Low at the nose of a delivery van, something must join the bumper skin and a rubber contact strip to the frame's front beam.

- Datum: middle of the beam's front face. The beam is 50 mm square and 700 mm long.
- Bumper brackets take M6 screws from below at 51 mm ahead on the centre line, and 34 mm ahead at 195 mm to each side. The side panels' brackets sit 64 mm behind the face, 415 mm out. All the brackets' feet stand 5 mm above the datum.
- The skin's inside is 77 mm ahead in the middle, and curves back to the sides.
- The strip's backing rail is welded underneath, following the skin.
- The strip's cable and plug come up about 30 mm ahead, 45 mm right of centre.
- The steered tyres reach to 84 mm behind the face at 375 mm out, and 105 mm behind at 442 mm.
- Someone may step on the strip: 800 N, 104 mm ahead.
- Outdoors; 300 a year.

Every connection lies at one height, so a single flat plate does the job. It is laser cut from 4 mm S235 and welded to the beam.

The plate is notched round the beam, so it can be welded along the front face and at both ends. Its front edge follows the skin 3 mm inside it. A foot on the strip bends it with 800 x 104 = 83 N m. Spread over 300 mm of width, 4 mm of plate sees about 104 MPa, under half its yield.

The five screw holes are 9 mm for M6, which leaves room to set the panel gaps. A slot of 40 x 16 mm passes the cable with its plug on. Behind the beam the two wings are cut back on a slant, to stay 10 mm clear of the steered tyres at full droop.

The notch is 701 mm wide. At 700 mm, just like the beam, it wouldn't go over a beam that is sawn a little long. The welds at the ends close the gap, which is 0.5 mm a side.

The model, in FreeCAD:

```python
"""Front carrier. x points to the rear, y to the right and z up.
The beam's front face lies at x = -1220; z = 0 is the plate's underside, 1 mm above the middle of that face."""

import math
import FreeCAD as App
import Part
from FreeCAD import Vector

WIDTH = 1000
WHEELBASE = 1660
FRONT_X = -WHEELBASE / 2
LEFT, RIGHT = -1, 1
SIDES = {"left": LEFT, "right": RIGHT}
WALL = 3
CHEEK_X = -1000
CORNER_Y, CORNER_R = 425, 40
NOSE_X, CORNER_X = -1300, -1218
EDGE_END_X = 1125
STRIP_LEAD_X = {"front": -1276, "rear": 1278}
STRIP_LEAD_Y = 45
LEAD_SLOT = (40, 16)
SILL_CLEATS = {"front": (-1165, -487), "middle": (-300, 300), "rear": (487, 1185)}
END_CLEAT_Y = (-200, 0, 200)
CLEAT_HOLE = 26
PANEL_HOLE = 9
TUBE = 50
RAIL_Y = 375
BUMPER_BEAM_X = -1195
CROSS_L = 2 * RAIL_Y - TUBE
NOTCH_PLAY = 1  # the notch also passes over a beam that is sawn a little long
CARRIER_T = 4
CARRIER_INSET = 6
CARRIER_RELIEF = [(-1156, 300), (-1146, 375, 60), (-1125, 442)]  # the front carrier stays 10 clear of the steered tyres at full droop
Z = Vector(0, 0, 1)

# The nose is an arc about (NOSE_CENTRE_X, 0); the cheeks run straight back from its corners
NOSE_R = (CORNER_Y**2 + (CORNER_X - NOSE_X)**2) / (2 * (CORNER_X - NOSE_X))
NOSE_CENTRE_X = NOSE_X + NOSE_R
CHEEK_ANGLE = math.atan2(WIDTH / 2 - CORNER_Y, CHEEK_X - CORNER_X)
CUT_Z, CUT_H = -1, CARRIER_T + 2


def cheek_y(x, inset):
    """The right cheek's y at x, inset from the outer skin."""
    return CORNER_Y + (x - CORNER_X) * math.tan(CHEEK_ANGLE) - inset / math.cos(CHEEK_ANGLE)


def nose_corner(inset):
    """The sharp corner between the inset nose and the inset right cheek."""
    way = Vector(math.cos(CHEEK_ANGLE), math.sin(CHEEK_ANGLE), 0)
    start = Vector(CORNER_X, cheek_y(CORNER_X, inset), 0)
    arm = start - Vector(NOSE_CENTRE_X, 0, 0)
    b = arm.dot(way)
    t = -b - math.sqrt(b**2 - arm.dot(arm) + (NOSE_R - inset)**2)
    return start + way * t


def end_cleat_hole(y):
    angle = math.asin(y / (NOSE_R - WALL))
    r = NOSE_R - WALL - CLEAT_HOLE
    return NOSE_CENTRE_X - r * math.cos(angle), r * math.sin(angle)


def wing_cleat_hole(side, x):
    y = cheek_y(x, WALL) - CLEAT_HOLE * math.cos(CHEEK_ANGLE)
    return x + CLEAT_HOLE * math.sin(CHEEK_ANGLE), side * y


def upright_edges(shape):
    return [e for e in shape.Edges if len(e.Vertexes) == 2 and e.BoundBox.ZLength > 1]


def slot(length, width, x, y):
    r, half = width / 2, (length - width) / 2
    a, b = Vector(x - half, y - r, CUT_Z), Vector(x + half, y - r, CUT_Z)
    c, d = Vector(x + half, y + r, CUT_Z), Vector(x - half, y + r, CUT_Z)
    wire = Part.Wire([
        Part.LineSegment(a, b).toShape(),
        Part.Arc(b, Vector(x + half + r, y, CUT_Z), c).toShape(),
        Part.LineSegment(c, d).toShape(),
        Part.Arc(d, Vector(x - half - r, y, CUT_Z), a).toShape(),
    ])
    return Part.Face(wire).extrude(Z * CUT_H)


def relief():
    """The right tyre's clearance; a third number on a point is its own corner radius."""
    points = [*CARRIER_RELIEF, (FRONT_X, CARRIER_RELIEF[0][1])]
    corners = [Vector(p[0], p[1], CUT_Z) for p in points]
    tool = Part.Face(Part.makePolygon([*corners, corners[0]])).extrude(Z * CUT_H)
    for x, y, *r in points:
        if r:
            edges = [e for e in upright_edges(tool)
                     if math.hypot(e.CenterOfMass.x - x, e.CenterOfMass.y - y) < 0.01]
            tool = tool.makeFillet(r[0], edges)
    return tool


# Plate
right = nose_corner(CARRIER_INSET)
left = Vector(right.x, -right.y, 0)
end_y = cheek_y(-EDGE_END_X, CARRIER_INSET)
right_end = Vector(-EDGE_END_X, end_y, 0)
left_end = Vector(-EDGE_END_X, -end_y, 0)
wire = Part.Wire([
    Part.Arc(left, Vector(NOSE_X + CARRIER_INSET, 0, 0), right).toShape(),
    Part.LineSegment(right, right_end).toShape(),
    Part.LineSegment(right_end, left_end).toShape(),
    Part.LineSegment(left_end, left).toShape(),
])
flat = Part.Face(wire).extrude(Z * CARRIER_T)
corner_edges = [e for e in upright_edges(flat)
                if abs(e.CenterOfMass.x - right.x) < 0.01 and abs(abs(e.CenterOfMass.y) - right.y) < 0.01]
flat = flat.makeFillet(CORNER_R - CARRIER_INSET, corner_edges)

# Notch for the beam
beam_l = CROSS_L + NOTCH_PLAY
notch_x = BUMPER_BEAM_X - TUBE / 2
flat = flat.cut(Part.makeBox(-notch_x, beam_l, CUT_H, Vector(notch_x, -beam_l / 2, CUT_Z)))

# Cleat holes
holes = [end_cleat_hole(y) for y in END_CLEAT_Y]
holes += [wing_cleat_hole(side, SILL_CLEATS["front"][0]) for side in SIDES.values()]
for x, y in holes:
    flat = flat.cut(Part.makeCylinder(PANEL_HOLE / 2, CUT_H, Vector(x, y, CUT_Z)))

# Slot for the strip's lead
flat = flat.cut(slot(*LEAD_SLOT, STRIP_LEAD_X["front"] + LEAD_SLOT[0] / 2 + 6, STRIP_LEAD_Y))

# Tyre clearance
tyre = relief()
flat = flat.cut(tyre)
flat = flat.cut(tyre.mirror(Vector(0, 0, 0), Vector(0, 1, 0)))

result = flat
Part.show(result)
```
